A netbook shelf on a small outdoor rover needs a support under each front corner, 20 a year in all. The support stands on a 3 mm deck and holds the shelf's underside 19 mm above it. Measured from the centre of the support's front face, the deck has two 3.4 mm holes 5 mm either side and 15.2 mm back; the shelf, with a padded stop on top, has two 14 mm either side and also 15.2 mm back. M3 screws come from below the deck and from above the stop, and no spanner reaches between deck and shelf. In a collision the netbook pushes forward with 27 N, 20 mm above the support's top.

Two level faces joined at the front make a C, which folds from one strip of 1 mm 5052-H32 aluminium. It is 40 mm wide, 19 mm high and has 20 mm legs.

The upright web takes the collision load. At its foot the moment is 27 × 38 = 1,026 N mm; a 40 × 1 mm section gives 154 MPa, below the alloy's yield of about 190 MPa.

Since no spanner fits inside, each leg has two 4.25 mm holes, +0.08/0, for self-clinching M3 nuts. Their centres lie 4.8 mm from the leg's end, where the open back lets the nuts in. The nut's shank measures up to 4.22 mm, so a 4.2 mm hole would be up to 0.02 mm too small for it.

The laser cuts outline and holes together. The second bend leaves only 17 mm between the legs, too narrow for the shop's punch, so it is formed over a mandrel.

CAD program (CadQuery, mm):

```python
"""Riser."""

import cadquery as cq

SHEET = 1
BEND_R = 1
RISER_Y = -91
RISER_W = 40
RISER_H = 19
RISER_LEG = 20
RISER_BOLT_Y, RISER_BOLTS, STOP_BOLTS = RISER_Y + 15.2, 5, 14

CLINCH_HOLE = 4.25  # +0.08/0, M3 self-clinching nut

inside = (
    cq.Workplane("XY", origin=(0, SHEET, SHEET))
    .box(RISER_W, RISER_LEG - SHEET, RISER_H - 2 * SHEET, centered=(True, False, False))
    .edges("|X and <Y")
    .fillet(BEND_R)
)

riser = (
    cq.Workplane("XY")
    .box(RISER_W, RISER_LEG, RISER_H, centered=(True, False, False))
    .edges("|X and <Y")
    .fillet(BEND_R + SHEET)
    .cut(inside)
)

riser_holes = (
    cq.Workplane("XY")
    .pushPoints([(t * RISER_BOLTS, RISER_BOLT_Y - RISER_Y) for t in (1, -1)])
    .circle(CLINCH_HOLE / 2)
    .extrude(SHEET)
)
stop_holes = (
    cq.Workplane("XY", origin=(0, 0, RISER_H))
    .pushPoints([(t * STOP_BOLTS, RISER_BOLT_Y - RISER_Y) for t in (1, -1)])
    .circle(CLINCH_HOLE / 2)
    .extrude(-SHEET)
)

result = riser.cut(riser_holes).cut(stop_holes)
```
